- Closes a clamp from below round a drone's landing-gear cross tube.
- Datum: the tube's axis. The tube is carbon, 22 mm outside.
- The upper half of the clamp is a metal block, 44 mm wide across the tube. Its lower face lies 0.5 mm above the datum. Two M4 threads, 13.5 mm deep, stand 17 mm either side of the axis.
- Worst load: a hard landing on one skid levers the tube down out of the clamp on the other side, with about 160 N.
- The tube must not slide or turn when the skids drag on landing.
- The gear comes off for repair.
- Mud, ash and rain.
- The yearly need is 160.

The 160 N pull is small for two M4 screws, so grip on the tube shapes this part. I mill one profile in 6061-T6 and make it 14 mm long along the tube. Bare aluminium corrodes where it touches wet carbon, so the milled cap is anodised all over, the bore too, with a sealed film of 0.015 mm.

The bore is 22.075 mm after anodising. I mill it 0.015 mm larger, since half the film's thickness builds up on each side. The upper faces stop 0.5 mm below the axis, which leaves a 1 mm gap to the block. The screws therefore pull on the tube before the faces can meet.

A 3 mm strap runs under the tube, and 3.5 mm fillets join it to 6 mm thick ears. The ears have 4.5 mm holes at 17 mm each side, with shallow seats that leave 5.5 mm under the M4 heads. Two screws from below free the tube for repair.

CAD program (OpenSCAD, mm):

```openscad
// Gear cap.

$fn = 192;

CLEAR_M4 = 4.5;  // ISO 273 clearance hole
CLAMP_GAP = 1;
CROSS_D = 22;
SADDLE = [36, 44, 14];
SADDLE_SCREW_Y = 17;
CAP_W = 14;
CAP_T = 6;
CROSS_BORE = CROSS_D + 0.075;  // after anodising, which covers the whole cap
FILLET = 3.5;
CHAMFER = 0.4;

CAP_SCREWS = [[0, SADDLE_SCREW_Y], [0, -SADDLE_SCREW_Y]];

module holes(d, places, z0, z1) {
    for (p = places)
        translate([p[0], p[1], z0])
            cylinder(d = d, h = z1 - z0);
}

// Widens the mouth of the bore at the split face
module bore_chamfer() {
    r = CROSS_BORE / 2;
    y = -CLAMP_GAP / 2;
    a = asin(-y / r) + CHAMFER / r * 180 / PI;
    top = [sqrt(r * r - y * y) + CHAMFER, y];
    slope = [r * cos(a), -r * sin(a)] - top;
    hi = top - slope;
    lo = top + 3 * slope;
    polygon([hi, [-hi[0], hi[1]], [-lo[0], lo[1]], lo]);
}

module side() {
    difference() {
        offset(r = -FILLET) offset(delta = FILLET) union() {
            circle(d = CROSS_BORE + 6);
            square([SADDLE[1], 2 * CAP_T + CLAMP_GAP], center = true);
        }
        translate([-SADDLE[1], -CLAMP_GAP / 2])
            square([2 * SADDLE[1], SADDLE[1]]);
        circle(d = CROSS_BORE);
        bore_chamfer();
        for (s = [-1, 1])
            translate([s * SADDLE[1] / 2, -CLAMP_GAP / 2])
                rotate(45)
                    square(CHAMFER * sqrt(2), center = true);
    }
}

module cap() {
    difference() {
        rotate([90, 0, 90])
            linear_extrude(CAP_W, center = true)
                side();
        holes(CLEAR_M4, CAP_SCREWS, -SADDLE[1], 0);
        holes(7.5, CAP_SCREWS, -SADDLE[1], -CAP_T);
    }
}

cap();
```
